- Draws two halves of a stainless pipe union together, and stays captive on one of them when undone.
- Datum: the rear face of the captive half's shoulder, where the nut pulls; forward is toward the other half.
- Captive half: neck 33.4 mm in diameter, shoulder 42 mm. The nut goes on from the neck's end before that is welded. The weld's toe is then 18 mm behind the datum, and the bead widens steeply behind it.
- Other half: male M45 × 2 thread from 5.4 to 17.4 mm forward, with a 1.3 mm lead-in. Pushed back, the nut must clear it completely.
- Tightened to 80 N m with anti-seize, which gives 11 kN.
- Must pass a 65 mm hole; wrench room is tight.
- Damp surroundings.
- Yearly need: 5,000.

Length is the tight point. The nut has to reach over the thread, yet clear it within the neck's free length. At 22 mm overall, with a 5 mm lip, it reaches 17 mm forward and engages more than four full threads. It slides back 13.5 mm and ends 1.9 mm clear. A 1 mm chamfer at the back of the lip gains the last half millimetre over the weld's toe.

The lip's 34 mm bore runs on the neck with 0.3 mm of gap all round. At 42 mm diameter the lip shears at 11,000 / (π × 42 × 5) = 17 MPa. A 4 mm relief of 45.3 mm diameter lets the threading tool run out.

Eight flats, 52 mm across, leave 3.35 mm of wall over the relief, give a new grip every 45 degrees, and measure 56.3 mm over the corners. It is investment cast in 316 with its flats; lip and thread are cut in one chucking, so they run true.

CAD program (CadQuery, mm):

```python
"""Union nut. Its lip keeps it captive between weld and shoulder.

z runs forward from the nut's rear face. With the nut tight, the datum (the shoulder's rear face) is at z = 5.
"""

from math import cos, radians, tan
import cadquery as cq

EDGE = 0.5
CROWN = 30  # degrees from the end face, on the corners of wrench flats
PIPE_D = 33.4
UNION_D = 45
FLATS = 8
NUT_AF = 52
NUT_FACE_D = 50
NUT_L = 22
LIP_D = PIPE_D + 0.6
LIP_L = 5
LIP_SINK = 1  # goes over the toe of that weld
RELIEF_D = UNION_D + 0.3
RELIEF_L = 4


def turned(profile):
    """A body of revolution about z through (diameter, z) points."""
    points = [(0, profile[0][1]), *((d / 2, z) for d, z in profile), (0, profile[-1][1])]
    return cq.Workplane("XZ").polyline(points).close().revolve(360, (0, 0, 0), (0, 1, 0))


def crown(face_d, d):
    """How far the crown has fallen from the face at diameter d."""
    return (d - face_d) / 2 * tan(radians(CROWN))


def flats(across, count, face_d, z0, z1):
    """Wrench flats from z0 to z1, crowned at both ends."""
    corners = across / cos(radians(180 / count))
    wide = corners + 1
    return (
        cq.Workplane("XY", origin=(0, 0, z0))
        .polygon(count, corners)
        .extrude(z1 - z0)
        .intersect(turned([(face_d, z0), (wide, z0 + crown(face_d, wide)), (wide, z1 - crown(face_d, wide)), (face_d, z1)]))
    )


NUT_LIP = [(LIP_D + 2 * LIP_SINK, 0), (LIP_D, LIP_SINK), (LIP_D, LIP_L - EDGE), (LIP_D + 2 * EDGE, LIP_L)]

nut = flats(NUT_AF, FLATS, NUT_FACE_D, 0, NUT_L).cut(
    turned([*NUT_LIP, (RELIEF_D, LIP_L), (RELIEF_D, LIP_L + RELIEF_L), (UNION_D, LIP_L + RELIEF_L),
            (UNION_D, NUT_L - EDGE), (UNION_D + 2 * EDGE, NUT_L)])
)

result = nut
```
